A utility fits conductors of many sizes to the same fuse cutout. This jaw presses one bare conductor up against a fixed seat. The datum is the M8 clamp bolt's axis at the seat's underside.

- Takes 16 to 50 mm² or 70 to 120 mm², about 5 to 14 mm across, one at a time, without loose inserts
- Seat: flat to about 14 mm each side of the bolt, then sloping down; 24 mm long along the conductor and 2 mm thick
- Must not turn while the nut is tightened. Past one end of the seat there is free space upward, 11 mm wide, from 12 to 23 mm along from the bolt and 9 mm high.
- The nut and its 18 mm washer press from below and should stay square to the bolt
- Conductor pull: 200 N along its length
- Outdoors, −40 to +60 °C
- 60,000 a year, two on each cutout

Two grooves cover the range: one of 4.5 mm radius, 9 mm from the bolt, for 16 to 50 mm², and one of 7 mm radius, 11.5 mm out on the other side, for 70 to 120 mm². Both leave the bolt free.

With only one conductor in place, the jaw tilts until its far side bears on the seat as a heel. Two features allow for that. The bolt hole is a slot of 9 × 18 mm, long in the direction of tilt. The back is rounded to 25 mm radius, so the washer can stay square while the jaw tilts.

A tab, 6 mm wide, rises past the seat's end with 0.5 mm of play and stops the jaw from turning. It is tall enough to lap the seat even on the thickest conductor.

Grooves, rounded back, slot and tab come in one investment casting. Brass suits the wet, and the whole jaw is tinned.

The part in OpenSCAD (millimetres):

```openscad
// Clamp keeper. On one conductor it rocks until its other side bears on the seat as a heel; its round back keeps the nut square.
// The origin is on the bolt's axis at the seat's top, 2 mm above the datum at its underside; x runs along the conductor, z up.

$fn = 96;

BOLT_HOLE = 9;
CLAMP_T = 2;
SEAT_W = 24;
KEEPER_W = 22;
KEEPER_Z = -14;
KEEPER_SPAN = 32;
ROCKER_R = 25;
ROCKER_SLOT = 18;
TAB_W = 6;
TAB_T = 2.5;
TAB_TOP = 4.5;
GROOVES = [[-9, 4.5, 4.5], [11.5, 7, 6]];  // place, radius, depth: for conductors of 16 to 50 and 70 to 120 mm2

face = -CLAMP_T;
tab = SEAT_W / 2 + 0.5;

function xy(c) = [c[0], c[1]];
function unit(v) = v / norm(v);

// Points of an arc of radius r that rounds corner p; a and b point to its neighbours.
function rounded(p, r, a, b) =
    let (
        half = acos(a * b) / 2,
        centre = p + unit(a + b) * r / sin(half),
        start = p + a * r / tan(half) - centre,
        from = atan2(start[1], start[0]),
        sweep = -sign(cross(a, b)) * (180 - 2 * half),
        steps = ceil($fn * abs(sweep) / 360)
    )
    [for (i = [0 : steps]) centre + r * [cos(from + sweep * i / steps), sin(from + sweep * i / steps)]];

// A face through corners [x, y] or [x, y, radius].
module outline(corners) {
    n = len(corners);
    polygon([
        for (i = [0 : n - 1])
            let (
                c = corners[i],
                p = xy(c),
                a = unit(xy(corners[(i + n - 1) % n]) - p),
                b = unit(xy(corners[(i + 1) % n]) - p)
            )
            each (len(c) > 2 ? rounded(p, c[2], a, b) : [p])
    ]);
}

module profile() {
    difference() {
        intersection() {
            outline([
                [-KEEPER_SPAN / 2, KEEPER_Z],
                [KEEPER_SPAN / 2, KEEPER_Z],
                [KEEPER_SPAN / 2, face, 2.3],
                [-KEEPER_SPAN / 2, face, 2.3]
            ]);
            translate([0, KEEPER_Z + ROCKER_R])
                circle(ROCKER_R, $fn = 192);
        }
        for (g = GROOVES)
            translate([g[0], face + g[1] - g[2]])
                circle(g[1]);
    }
}

module keeper() {
    difference() {
        union() {
            rotate([90, 0, 90])
                linear_extrude(KEEPER_W, center = true)
                    profile();

            // the tab lies against the seat's end on every conductor, so that the keeper can't turn
            rotate([90, 0, 0])
                linear_extrude(TAB_W, center = true)
                    outline([
                        [0, KEEPER_Z + 1],
                        [tab + TAB_T, KEEPER_Z + 1, 4],
                        [tab + TAB_T, TAB_TOP, 1],
                        [tab, TAB_TOP, 0.5],
                        [tab, face - 1, 0.5],
                        [0, face - 1]
                    ]);
        }
        translate([0, 0, 2 * KEEPER_Z])
            linear_extrude(-2 * KEEPER_Z)
                offset(r = 2)
                    square([BOLT_HOLE - 4, ROCKER_SLOT - 4], center = true);
    }
}

keeper();
```
